- Cross-piece between a lift column's two steel posts. It carries the lower bearing block of the ball screw, and the motor's bracket.
- Datum: the column's centre plane, height above the floor, and the screw's axis.
- Posts: inner faces 42 mm either side of centre.
- Bearing block: on the rear face, which lies 32 mm ahead of the screw's axis and must be parallel to the column's guide rails. Four M6 at ±29, heights 268 and 280; two 8 mm dowels at ±10, height 278. The screws reach 9 mm in.
- Motor bracket: on the front face, four M6 at ±25, heights 305 and 330, also reaching 9 mm in.
- Limit switch: rear face, two M3, 36 left, heights 315 and 333.
- Load along the screw: 1,470 N down at rest, 4,000 N peak.
- One per machine; 100 a year.

The screw pulls down behind the plate, so the plate is twisted between the posts. Twisting stiffness grows with the cube of thickness, which is why this is a thick plate and not a folded sheet. At 11 mm thick and 127 mm tall, the peak load puts 4,000 N × 37.5 mm / 2 = 75 N m into each half, about 15 MPa. The same thickness holds the 9 mm of M6 thread from either side.

It is laser-cut from 12 mm S235 plate, 84 mm wide to fit between the posts, and welded to them. Welding heat moves it, so the rear face is milled afterwards in the same set-up as the rail seats, which takes off 1 mm and leaves the 11 drawn, and the holes are drilled then. That is what makes screw and rails parallel. The dowels take the weight, and the screws keep the block from tipping off the face.

The part in build123d (millimetres):

```python
"""Low tie.

x runs to the rear from the front face, 43 ahead of the screw's axis; y from the column's centre plane, left is -y; z up from the lower edge, 255 above the floor.
"""

from build123d import *

def grid(us, vs):
    return [(u, v) for u in us for v in vs]


def both(size):
    return (-size, size)


def moved(points, du=0, dv=0):
    return [(u + du, v + dv) for u, v in points]


POST_Y = 62
POST_W = 40
POST_GAP = POST_Y - POST_W / 2
TIE_T = 11
LOW_TIE = (255, 382)
LIFT_DOWN = 312
LIFT_UP = 188
BRACKET_BOLTS = grid(both(25), (305, 330))
LOW_BLOCK_Z = 262
LOW_BLOCK_BOLTS = grid(both(29), (6, 18))
BLOCK_DOWELS = grid(both(10), (16,))
NUT_Z = 644
NUT_BRACKET_Z = NUT_Z + 53
NUT_BRACKET_H = 40
LIMIT_Y = -36
LIMIT_BOLT = 9
LIMIT_ZS = (NUT_Z - 8 - LIFT_DOWN, NUT_BRACKET_Z + NUT_BRACKET_H + LIFT_UP)  # the safety nut and the nut bracket pass them at 2 mm
WAYS = {"+X": Rot(0, 90, 0), "-X": Rot(0, -90, 0), "+Y": Rot(-90, 0, 0), "-Y": Rot(90, 0, 0), "+Z": Rot(0, 0, 0), "-Z": Rot(180, 0, 0)}
HANGING = (Align.CENTER, Align.CENTER, Align.MAX)
CUT = Mode.SUBTRACT


def on(way, level, points):
    """Places on the face that looks along way at that level; points are the two other coordinates, in the order x, y, z."""
    k = "XYZ".index(way[1])
    return [Pos(*p[:k], level, *p[k:]) * WAYS[way] for p in points]


def block(xs, ys, zs, mode=Mode.ADD):
    with Locations((sum(xs) / 2, sum(ys) / 2, sum(zs) / 2)):
        Box(abs(xs[1] - xs[0]), abs(ys[1] - ys[0]), abs(zs[1] - zs[0]), mode=mode)


def drill(places, d, depth):
    with Locations(*places):
        Cylinder(d / 2, depth, align=HANGING, mode=CUT)


span = LOW_TIE
bolts = moved(LOW_BLOCK_BOLTS, 0, LOW_BLOCK_Z) + BRACKET_BOLTS
limit_z = LIMIT_ZS[0]
dowels = moved(BLOCK_DOWELS, 0, LOW_BLOCK_Z)

with BuildPart() as plate:
    block((0, TIE_T), both(POST_GAP), (0, span[1] - span[0]))
    drill(on("+X", TIE_T, moved(bolts, 0, -span[0])), 6, TIE_T)
    drill(on("+X", TIE_T, moved(grid((LIMIT_Y,), both(LIMIT_BOLT)), 0, limit_z - span[0])), 3, TIE_T)
    if dowels:
        drill(on("+X", TIE_T, moved(dowels, 0, -span[0])), 8, TIE_T)

result = plate.part
```
